- Lower floor of a small quadcopter's body. It clamps four arm roots from below and carries the nose bay with its camera.
- Datum: craft centre, x toward the nose, y to the left.
- Arms lie on its top face. M3 bolts pass at (±20.4, ±22.7), and M3 board screws on 30.5 and 20 mm squares about the centre.
- Two 3 mm dowels, fixed in a part above, locate it at (±6.5, 0).
- Posts 5 mm across, M3, stand at (77, ±13.2) and (30.3, ±12).
- Two upright camera plates, 2 mm thick, stand at y = ±11. Their tabs, 4.6 mm long, enter this part at x = 50 and 70.9.
- The camera, 19 to 20 mm wide, pivots at x = 63.3, 11 mm above this part. Its rear corner swings on a 13.8 mm radius.
- A knock puts 12.7 N m on one arm's root, shared with a plate above.
- Outdoor use; every gram counts. 3,000 a year.

The part has to join arms, posts and camera in one plane at low mass, so I rout it from 2.5 mm carbon laminate. It is about 112 × 62 mm.

Ears spread under the arms to about 8 mm beyond each bolt, so the root is supported past its screw. Between the ears the sides draw in to a waist, and the nose is just wide enough for the posts.

The camera's corner swings 2.8 mm lower than the top face at worst. A window 20.6 mm wide therefore lies under the pivot, and about 1.4 mm of laminate remains between it and the tab slots. At 20 mm it would leave a 20 mm camera no clearance at the sides, and the play of the camera plates in their slots could set the camera up to 0.13 mm over the window's edge, where it would catch as it tilts. The extra 0.3 mm on each side keeps at least 0.17 mm free. Two more windows behind it save mass.

Tab slots are 4.75 × 2.25 mm: 0.15 mm of play lengthways, and 0.25 mm across because sheet thickness varies. Round reliefs clear their corners. Screw holes are 3.2 mm. The dowel holes are only 3.03 mm, because they alone set the position, and have a lead-in on top where the dowels enter.

CAD program (build123d, mm):

```python
"""Front plate."""

from build123d import *

FLOOR_T = 2.5
CHEEK_T = 2
M3_HOLE = 3.2
LEAD_IN = 0.3  # on the dowel holes
NOSE_POST = (77, 13.2)
FRONT_POST = (30.3, 12)
STACK = 30.5  # flight controller and speed controller, M3
SMALL_STACK = 20  # small boards, M3
WHEELBASE = 315
MOTOR_BEARING = 54  # from the nose, seen from the centre
MOTOR = Vector(WHEELBASE / 2, 0).rotate(Axis.Z, MOTOR_BEARING)
ROOT = Vector(STACK / 2, STACK / 2)
ARM_WAY = (MOTOR - ROOT).normalized()
BOLT_PITCH = 9
BOLT = ROOT + ARM_WAY * BOLT_PITCH
PIN_X = 6.5
PIN_SLIP = 3.03  # in the plates
CAMERA_W = 20
CHEEK_Y = (CAMERA_W + CHEEK_T) / 2
CHEEK_FRONT = 73.2
TAB_L = 4.6
TAB_PLAY = 0.15  # along the slot: routed faces hold 0.05
SHEET_PLAY = 0.25  # across the slot: the sheet holds 0.2 in thickness
FLOOR_TABS = (50, CHEEK_FRONT - TAB_L / 2)  # behind and ahead of the camera window
RELIEF_R = 0.6
WINDOW_R = 0.8
CAMERA_GAP = 0.3  # window to camera, each side: the play across the slots can take 0.125 of it
FRONT_PLATE = [(83.6, 0, 12), (80.5, 16.7, 3.2), (61, 16.7, 8), (56, 15.4, 10), (39.5, 15.4, 25), (28.5, 27, 10), (21, 32, 6), (0, 18, 21),
               (-21, 32, 6), (-30, 26, 7), (-24.5, 13, 20), (-16.5, 0, 10)]  # its rear edge
CAMERA_WINDOW = [(71.5, 0, 3), (66.5, CAMERA_W / 2 + CAMERA_GAP, WINDOW_R), (54.3, CAMERA_W / 2 + CAMERA_GAP, WINDOW_R), (52.5, 0, 3)]
FLOOR_WINDOW = [(50.5, 4.3, WINDOW_R), (45.5, 9.6, 1.5), (35.3, 9.6, WINDOW_R), (35.3, 4.3, WINDOW_R)]


def mirrored(half):
    """The whole outline from its half on +y."""
    return half + [(x, -y, r) for x, y, r in reversed(half) if y]


def flipped(corners):
    """The same outline on the other side of the x axis."""
    return [(x, -y, r) for x, y, r in reversed(corners)]


def pair(x, y):
    return [(x, y), (x, -y)]


def square(side, x=0):
    return pair(x + side / 2, side / 2) + pair(x - side / 2, side / 2)


def profile(corners):
    """A polygon with each corner rounded to its own radius."""
    turn = sum(a[0] * b[1] - b[0] * a[1] for a, b in zip(corners, corners[1:] + corners[:1]))
    with BuildSketch() as sketch:
        Polygon(*[(x, y) for x, y, _ in (corners if turn > 0 else corners[::-1])], align=None)
        for x, y, radius in corners:
            if radius:
                fillet(sketch.vertices().sort_by_distance((x, y, 0))[0], radius)
    return sketch.sketch


def tab_slots(places):
    """Slots for the camera plates' tabs, with a relief in each corner."""
    length, width = TAB_L + TAB_PLAY, CHEEK_T + SHEET_PLAY
    with BuildSketch() as sketch:
        with Locations(*[spot for x in places for spot in pair(x, CHEEK_Y)]):
            Rectangle(length, width)
            with GridLocations(length - RELIEF_R, width - RELIEF_R, 2, 2):
                Circle(RELIEF_R)
    return sketch.sketch


LONG_POSTS = pair(*NOSE_POST) + pair(*FRONT_POST)
BOLTS = pair(BOLT.X, BOLT.Y) + pair(-BOLT.X, BOLT.Y)
PINS = [(PIN_X, 0), (-PIN_X, 0)]

with BuildPart() as plate:
    extrude(profile(mirrored(FRONT_PLATE)), FLOOR_T)
    for window in (mirrored(CAMERA_WINDOW), FLOOR_WINDOW, flipped(FLOOR_WINDOW)):
        extrude(profile(window), FLOOR_T, mode=Mode.SUBTRACT)
    extrude(tab_slots(FLOOR_TABS), FLOOR_T, mode=Mode.SUBTRACT)
    with Locations(*LONG_POSTS, *BOLTS, *square(STACK), *square(SMALL_STACK)):
        Hole(M3_HOLE / 2)
    with Locations(*[(x, y, FLOOR_T) for x, y in PINS]):
        CounterSinkHole(PIN_SLIP / 2, PIN_SLIP / 2 + LEAD_IN, counter_sink_angle=90)

result = plate.part
```
